This lid closes the electronics tray on a robot's motor. Dimensions run from the tray's front end (x), its centreline (y) and the stops on which the lid rests (z).

- The tray is 189 x 70 mm, with 4 mm corners and walls of 3.5 mm. A foam gasket lies on its rim. The stops, round the screws, are bare metal and earth the lid; the electronics under it run on up to 700 V DC.
- M3 threads at (10, ±20), (120, ±27) and (184, ±30), 7.5 deep.
- The upper circuit board spans x = 56 to 130 and y = ±29, notched round the middle screws, its top at z = 9.2. A heat pad on it, 15 x 10 mm and 6.5 thick, is centred at (77.8, -20.3) and wants about a tenth of squeeze. Further forward there is only a lower board.
- A status window, 25 x 38 x 2 mm, is bonded on at (66, 0), with an M3 x 5 screw at (63, 5) and four 2.8 mm light pipes at (61, -13), (61, -8), (65, 13) and (60, 13).
- Hosed down; reaches 85 °C. Quantity: 600 a year.

Heat has to leave through this lid, so it is aluminium. With sloping flanks, a curved nose and lugs inside, milling it from solid would waste most of the block. I have it investment cast in A356 with walls of 3 to 4 mm, then mill the sealing face, screw seats and window seat, and paint it with the sealing face masked: only bare metal on the tray's stops earths the lid.

The crown is 18 mm high, so its inside lies at z = 15. That leaves 5.8 mm for the heat pad, a squeeze of 11%. Ahead of the upper board less height is needed, and the nose curves down to 10 mm at its flanks.

Beside the upper board the flanks set the room: they clear the board's edges by 0.7 mm at each side. Walls of 3.5 mm at the rim, like the tray's, would leave only 0.2 mm, which the lid's play on its screws uses up before the casting's own spread. So flanks and ends are about 3 mm thick, and press on 3 mm of the 3.5 mm of gasket along the tray's walls.

The screws sit in pockets that end 6 mm above the sealing face, so M3 x 12 screws reach 6 mm into the tray. At the rear the pockets are open corner notches.

The window's recess goes 0.5 mm below the crown. Under its screw a small boss brings the thread to 3.5 mm. The crown also has a raised field with eight shallow flutes.

CAD program (CadQuery, mm):

```python
"""Drive lid."""

import math

import cadquery as cq

FRAME = 70
DRIVE_L = 189
DRIVE_RADIUS = 4
TRAY_CORNER = 3.5
LID_SCREWS_AT, LID_BOSS_D = ((10, 20), (120, 27), (184, 30)), 10
LID_H, LID_TOP_W, LID_WALL, LID_NOSE_H, LID_NOSE_L, LID_SEAT, LID_EDGE = 18, 61, 3, 10, 52, 6, 2
LID_NOTCH, LID_POCKET_D = 10, 7
FIELD_X, FIELD_Y, FIELD_H, FIELD_CORNERS, FIELD_SCALLOP_D = (58, 177), 27, 0.7, ((8, 7), (16, 8)), 13  # the raised field round the flutes
BROW_W, BROW_H, BROW_SINK = 42, 1.5, 0.2  # the raised middle of the nose
FLUTE_PITCH, FLUTE_W, FLUTE_DEPTH, FLUTES_X, FLUTE_BREAK = 8, 3, 0.7, (87, 172), (120, 136)
WINDOW_X, WINDOW_L, WINDOW_W, WINDOW_T, WINDOW_SINK, WINDOW_SCREW_AT = 66, 25, 38, 2, 0.5, (-3, 5)
LAMPS_AT = ((-5, -13), (-5, -8), (-1, 13), (-6, 13))
PIPE_HOLE = 3
WINDOW_BOSS_D = 7
WINDOW_BOSS_H = 1
CLEARANCE = {3: 3.4, 4: 4.5, 5: 5.5, 6: 6.6}
LAMPS_XY = [(WINDOW_X + x, y) for x, y in LAMPS_AT]


def pairs(*places):
    """Each place and its mirror image across the x axis."""
    return [(x, side * y) for x, y in places for side in (1, -1)]


def rounded(length, width, radius, at):
    """A rectangle with rounded corners, centred at a point."""
    return cq.Sketch().rect(length, width).vertices().fillet(radius).reset().moved(cq.Location(at))


def nose_arc(rear, front):
    """From the side: an arc that leaves the level crown at the rear point and falls to the front one."""
    run, drop = rear[0] - front[0], rear[1] - front[1]
    radius = (run**2 + drop**2) / (2 * drop)
    middle = (rear[0] - run / 2, rear[1] - radius + math.sqrt(radius**2 - run**2 / 4))
    return cq.Workplane("XZ").moveTo(*rear).threePointArc(middle, front)


def lid_body(wall=0.0):
    """The lid's crown, or with wall the room under it: drafted flanks and a nose that curves down to the front."""
    top, inset = LID_H - wall, (FRAME - LID_TOP_W) / 2
    length, width = DRIVE_L - 2 * wall, FRAME - 2 * wall  # with LID_WALL, the room clears the upper board by 0.7 at each side
    nose = (
        nose_arc((LID_NOSE_L, top), (-1, LID_NOSE_H - wall))
        .lineTo(-1, top + 1)
        .lineTo(LID_NOSE_L, top + 1)
        .close()
        .extrude(FRAME, both=True)
    )
    return (
        cq.Workplane("XY")
        .placeSketch(
            rounded(length, width, DRIVE_RADIUS, (DRIVE_L / 2, 0, 0)),
            rounded(length - 2, width - 2 * inset * top / LID_H, DRIVE_RADIUS, (DRIVE_L / 2, 0, top)),
        )
        .loft(ruled=True)
        .cut(nose)
        # the rim of the crown, without the line where the nose begins
        .faces()
        .filter(lambda f: f.normalAt().z > 0.9)
        .edges()
        .filter(lambda e: abs(e.Center().x - LID_NOSE_L) > 0.1)
        .fillet(LID_EDGE)
    )


def lid_field():
    """The raised field on the crown, with cut corners and a scallop round each middle screw."""
    (front, rear), ((a, b), (c, e)) = FIELD_X, FIELD_CORNERS
    half = [(front, FIELD_Y - b, 3), (front + a, FIELD_Y, 10), (rear - c, FIELD_Y, 20), (rear, FIELD_Y - e, 3)]
    corners = [(x, -y, radius) for x, y, radius in half] + half[::-1]
    field = cq.Sketch().polygon([(x, y) for x, y, _ in corners + corners[:1]])
    for x, y, radius in corners:
        field = field.reset().vertices(cq.selectors.NearestToPointSelector((x, y, 0))).fillet(radius)
    field = field.reset().push(pairs(LID_SCREWS_AT[1])).circle(FIELD_SCALLOP_D / 2, mode="s").reset()
    return cq.Workplane("XY").placeSketch(field.moved(cq.Location((0, 0, LID_H)))).extrude(FIELD_H)


def lid_brow():
    """The middle of the nose, which falls less than its flanks."""
    return (
        nose_arc((LID_NOSE_L, LID_H - BROW_SINK), (1, LID_NOSE_H + BROW_H + 0.5))
        .lineTo(1, LID_SEAT)
        .lineTo(LID_NOSE_L, LID_SEAT)
        .close()
        .extrude(BROW_W / 2, both=True)
        .faces("<X")
        .edges(">Z")
        .fillet(LID_EDGE)
    )


def creases(part):
    """The edges at which two faces meet at an angle."""
    faces = {}
    for face in part.faces().vals():
        for edge in face.Edges():
            faces.setdefault(edge, []).append(face)
    found = []
    for edge, both in faces.items():
        middle = edge.positionAt(0.5)
        if both[0].normalAt(middle).getAngle(both[-1].normalAt(middle)) > math.radians(20):
            found.append(edge)
    return found


def lid_room():
    """The room under the lid, with a lug left standing under each screw."""
    draft, (x3, y3) = 2, LID_SCREWS_AT[2]
    middle_lugs = (
        cq.Workplane("XY")
        .pushPoints(pairs((LID_SCREWS_AT[1][0], LID_SCREWS_AT[1][1] + 8)))
        .slot2D(LID_BOSS_D + 16, LID_BOSS_D, 90)
        .extrude(LID_H, taper=-draft)
    )
    places = pairs((LID_SCREWS_AT[0][0] - 5, LID_SCREWS_AT[0][1] + 8), (x3 + 3, y3 + 3))
    end_lugs = (
        cq.Workplane("XY")
        .placeSketch(*[rounded(2 * LID_BOSS_D, LID_BOSS_D + 16, LID_BOSS_D / 2 - 1, (x, y, 0)) for x, y in places])
        .extrude(LID_H, taper=-draft)
    )
    room = lid_body(LID_WALL).cut(middle_lugs).cut(end_lugs)
    return room.newObject([e for e in creases(room) if e.Center().z > 0.1]).fillet(LID_WALL / 2)


def lid_flutes():
    """The flutes in the raised field; the middle rows have a break."""
    rows = [FLUTE_PITCH * k for k in range(-2, 3)]
    flutes = [(*FLUTES_X, y) for y in (rows[0], rows[-1])] + [(a, b, y) for y in rows[1:-1] for a, b in ((FLUTES_X[0], FLUTE_BREAK[0]), (FLUTE_BREAK[1], FLUTES_X[1]))]
    cutter = cq.Workplane("XY", origin=(0, 0, LID_H + FIELD_H))
    for a, b, y in flutes:
        cutter = cutter.moveTo((a + b) / 2, y).slot2D(b - a, FLUTE_W)
    return cutter.extrude(-FLUTE_DEPTH, taper=30)


def lid_casting():
    """The lid before its screw seats, window seat and holes are cut."""
    boss = cq.Solid.makeCone(
        WINDOW_BOSS_D / 2,
        WINDOW_BOSS_D / 2 + 1.5 * WINDOW_BOSS_H,
        WINDOW_BOSS_H,
        cq.Vector(WINDOW_X + WINDOW_SCREW_AT[0], WINDOW_SCREW_AT[1], LID_H - LID_WALL - WINDOW_BOSS_H),
        cq.Vector(0, 0, 1),
    )
    return (
        lid_body()
        .union(lid_brow())
        .union(lid_field())
        .cut(lid_room())
        .union(cq.Workplane(obj=boss))
        .cut(lid_flutes())
    )


pockets = (
    cq.Workplane("XY", origin=(0, 0, LID_SEAT))
    .pushPoints(pairs(*LID_SCREWS_AT[:2]))
    .circle(LID_POCKET_D / 2)
    .extrude(LID_H)
)
notches = (
    cq.Workplane("XY", origin=(0, 0, LID_SEAT))
    .pushPoints(pairs((DRIVE_L, FRAME / 2)))
    .rect(2 * LID_NOTCH, 2 * LID_NOTCH)
    .extrude(LID_H)
    .edges("|Z")
    .fillet(TRAY_CORNER)
)
window_seat = (
    cq.Workplane("XY", origin=(WINDOW_X, 0, LID_H - WINDOW_SINK))
    .rect(WINDOW_L + 0.4, WINDOW_W + 0.4)
    .extrude(WINDOW_T)
    .edges("|Z")
    .fillet(2.2)
)
holes = (
    cq.Workplane("XY")
    .pushPoints(pairs(*LID_SCREWS_AT))
    .circle(CLEARANCE[3] / 2)
    .pushPoints([(WINDOW_X + WINDOW_SCREW_AT[0], WINDOW_SCREW_AT[1])])  # M3
    .circle(3 / 2)
    .pushPoints(LAMPS_XY)
    .circle(PIPE_HOLE / 2)
    .extrude(LID_H)
)

result = lid_casting().cut(pockets).cut(notches).cut(window_seat).cut(holes)
```
